- A vertical ball screw in a robot's lift needs its upper end steadied, and its nut needs a stop at the top.
- Datum: screw axis, at the top face of the upright that stands beside it.
- Upright: 20 × 70 mm, centred 46 mm behind the screw, with two M8 threads at y ±22 and a 6 mm dowel at y 0.
- Bearing 15 × 32 × 9, fixed on the screw from z 7 to 16; it must be free to move lengthwise as the screw warms.
- Rubber ring 36 across, its top at z 2, facing down.
- Cover: underside at z 22.5.
- Crash load: about 10 kN upward on the ring.
- Number needed: 300 a year.

The crash settles this part; the bearing alone would need very little. The bracket is a 16 mm plate of 6061, milled, with a round nose of 24 mm radius round the screw that widens to the upright's full 70.

It is weakest at the line of its screws, where 10 kN at 46 mm bend it with 460 N m. Counterbores, holes and dowel leave about 13,200 mm⁴ there: 460,000 × 8.66 / 13,200 is 302 MPa, a tenth over the yield of about 275. A full-speed crash may bend it slightly, so it is checked afterwards. The push also pries the bracket about the upright's rear edge: 10 × 56 / 10, shared by two M8, is 28 kN each. That needs class 12.9 screws, fully tightened. Their heads bear on hardened steel washers, 15 mm across and 1.6 thick, in counterbores 15.5 mm wide and 9 deep. Straight on the 6061 they would press too hard: fully tightened, each clamps with about 30 kN on 69 mm², which is 430 MPa against that yield of 275, so the heads would sink in and the clamp force be lost. The washers spread it over 113 mm², which is 265 MPa. The heads stand 0.6 mm out of the plate, 5.9 below the cover.

The bearing's seat is 10 deep for a 9 mm ring, so it can float. Opposite, a 2 mm recess centres the rubber, and 4 mm of metal remains between the two. The dowel places the bracket on the upright, but lets it turn by the play of screws and washers: 0.45 mm at 22 mm, which is 0.9 mm at the bearing. So the two screws are tightened only once the bearing is on the ball screw and in its seat.

The model, in build123d:

```python
"""Top bracket. z = 0 is the upright's top face; the screw's axis stands at x = 62 (ROD_X), and +x points to the upright."""

from math import atan2, cos, degrees, hypot, radians, sin, sqrt, tan
from typing import NamedTuple
from build123d import *

LEAD = 0.5  # lead-in chamfer
PITCH = {3: 0.5, 4: 0.7, 5: 0.8, 6: 1, 8: 1.25, 10: 1.5, 12: 1.75, 36: 1.5}  # coarse, but for 36
TAP_DRILL = {3: 2.5, 4: 3.3, 5: 4.2, 6: 5, 8: 6.8, 10: 8.5, 12: 10.2, 36: 34.5}
CLEARANCE = {3: 3.4, 4: 4.5, 5: 5.5, 6: 6.6, 8: 9, 10: 11, 16: 18}
COUNTERBORE = {5: 9.5, 6: 11, 8: 15, 10: 17.5}
DRILL_POINT, DOWEL_D, DOWEL_L = 140, 6, 20
UP = (0, 0, 1)
ON_FLOOR = (Align.CENTER, Align.CENTER, Align.MIN)
ROD_X = 62
SCREW_BEARING = (15, 32, 9)
UPRIGHT = (20, 70)
UPRIGHT_X = 108
UPRIGHT_SCREWS = 44
BRACKET_T = 16
BRACKET_R = 24
BRACKET_SINK = (15.5, 9)  # the counterbores' diameter and depth: under each head lies a hardened washer, 15 across and 1.6 thick
BUMPER_D = 36
BUMPER_SEAT = 2


def polar(r, angle):
    return r * cos(radians(angle)), r * sin(radians(angle))


def pair(x, y):
    return [(x, -y), (x, y)]


class Holes(NamedTuple):
    """Like holes. kind: drilled, reamed or tapped; at: their mouths; out: the way out of them; sink: a counterbore; cone: a countersink."""
    kind: str
    d: float
    at: list
    out: tuple
    depth: float
    through: bool = False
    sink: tuple = (0, 0)
    cone: float = 0

    def places(self, lift=0):
        return [Plane(p, z_dir=self.out).location * Pos(0, 0, lift - self.sink[1]) for p in self.at]


def level(points, z):
    return [(x, y, z) for x, y in points]


def clear(size, points, z, out, depth, sunk=0):
    return Holes("drilled", CLEARANCE[size], level(points, z), out, depth, True, (COUNTERBORE[size], sunk) if sunk else (0, 0))


def dowelled(points, z, out, depth=DOWEL_L / 2 + 1, through=False, d=DOWEL_D):
    return Holes("reamed", d, level(points, z), out, depth, through)


def pilot_of(h):
    """The drill that goes first, and how deep its full diameter reaches."""
    if h.kind == "tapped":
        return TAP_DRILL[h.d], h.depth + 3 * PITCH[h.d]
    return (h.d - 0.2, h.depth + 1) if h.kind == "reamed" else (h.d, h.depth)


def drill(*groups):
    for h in groups:
        r, (d, deep) = h.d / 2, pilot_of(h)
        mouth = [(h.sink[0] / 2, 0), (h.sink[0] / 2, -h.sink[1]), (r, -h.sink[1])] if h.sink[1] else [(h.cone / 2, 0), (r, r - h.cone / 2)] if h.cone else [(r, 0)]
        point = [(d / 2, -h.depth), (d / 2, -deep)] if deep > h.depth else []
        end = [(0, -h.depth)] if h.through else [*point, (0, -deep - d / 2 / tan(radians(DRILL_POINT / 2)))]
        with BuildPart(mode=Mode.PRIVATE) as bit:
            turn([(0, 1), (mouth[0][0], 1), *mouth, (r, -h.depth), *end])
        with Locations(*[Plane(p, z_dir=h.out).location for p in h.at]):
            add(bit.part, mode=Mode.SUBTRACT)


BRACKET_HOLES = [clear(8, pair(UPRIGHT_X, UPRIGHT_SCREWS / 2), BRACKET_T, UP, BRACKET_T)._replace(sink=BRACKET_SINK), dowelled([(UPRIGHT_X, 0)], BRACKET_T, UP, BRACKET_T, True)]


def broken(profile):
    """The corners of a profile, with each (r, z, chamfer) cut off."""
    out = []
    for k, (r, z, *c) in enumerate(profile):
        for n in (profile[k - 1], profile[(k + 1) % len(profile)]) if c else [None]:
            share = c[0] / hypot(n[0] - r, n[1] - z) if c else 0
            out.append((r + (n[0] - r) * share, z + (n[1] - z) * share) if c else (r, z))
    return out


def turn(profile, mode=Mode.ADD):
    with BuildSketch(Plane.XZ, mode=Mode.PRIVATE) as section:
        Polygon(*broken(profile), align=None)
    revolve(section.sketch, Axis.Z, mode=mode)


def disc(points, d, z0, z1, mode=Mode.ADD):
    with Locations(*level(points, min(z0, z1))):
        Cylinder(d / 2, abs(z1 - z0), align=ON_FLOOR, mode=mode)


def seat(points, d, mouth, floor):
    """A bore with a lead-in at its mouth."""
    way = 1 if floor > mouth else -1
    with BuildPart(mode=Mode.PRIVATE) as bore:
        turn([(0, mouth), (d / 2 + LEAD, mouth), (d / 2, mouth + way * LEAD), (d / 2, floor), (0, floor)])
    with Locations(*points):
        add(bore.part, mode=Mode.SUBTRACT)


def prism(plan, z0, z1, taper=0, mode=Mode.ADD):
    extrude(Pos(0, 0, z0) * plan, abs(z1 - z0), dir=(0, 0, 1 if z1 > z0 else -1), taper=taper, mode=mode)


def nosed(x, r, points, corner):
    """A plate with a round nose about x, whose flanks run to the first of points; these are mirrored about the x axis."""
    dx, dy = points[0][0] - x, points[0][1]
    a = degrees(atan2(dy, dx)) + degrees(atan2(sqrt(dx**2 + dy**2 - r**2), r))
    touch = (x + polar(r, a)[0], polar(r, a)[1])
    with BuildSketch(mode=Mode.PRIVATE) as plan:
        with BuildLine():
            ThreePointArc(touch, (x - r, 0), (touch[0], -touch[1]))
            FilletPolyline((touch[0], -touch[1]), *[(u, -v) for u, v in points], *points[::-1], touch, radius=corner)
        make_face()
    return plan.sketch


def bracket_plan():
    return nosed(ROD_X, BRACKET_R, [(UPRIGHT_X - UPRIGHT[0] / 2, UPRIGHT[1] / 2), (UPRIGHT_X + UPRIGHT[0] / 2, UPRIGHT[1] / 2)], 4)


with BuildPart() as part:
    prism(bracket_plan(), 0, BRACKET_T)
    seat([(ROD_X, 0)], SCREW_BEARING[1], BRACKET_T, BRACKET_T - SCREW_BEARING[2] - 1)
    seat([(ROD_X, 0)], BUMPER_D, 0, BUMPER_SEAT)
    disc([(ROD_X, 0)], SCREW_BEARING[1] - 5, 0, BRACKET_T, Mode.SUBTRACT)
    drill(*BRACKET_HOLES)

result = part.part
```
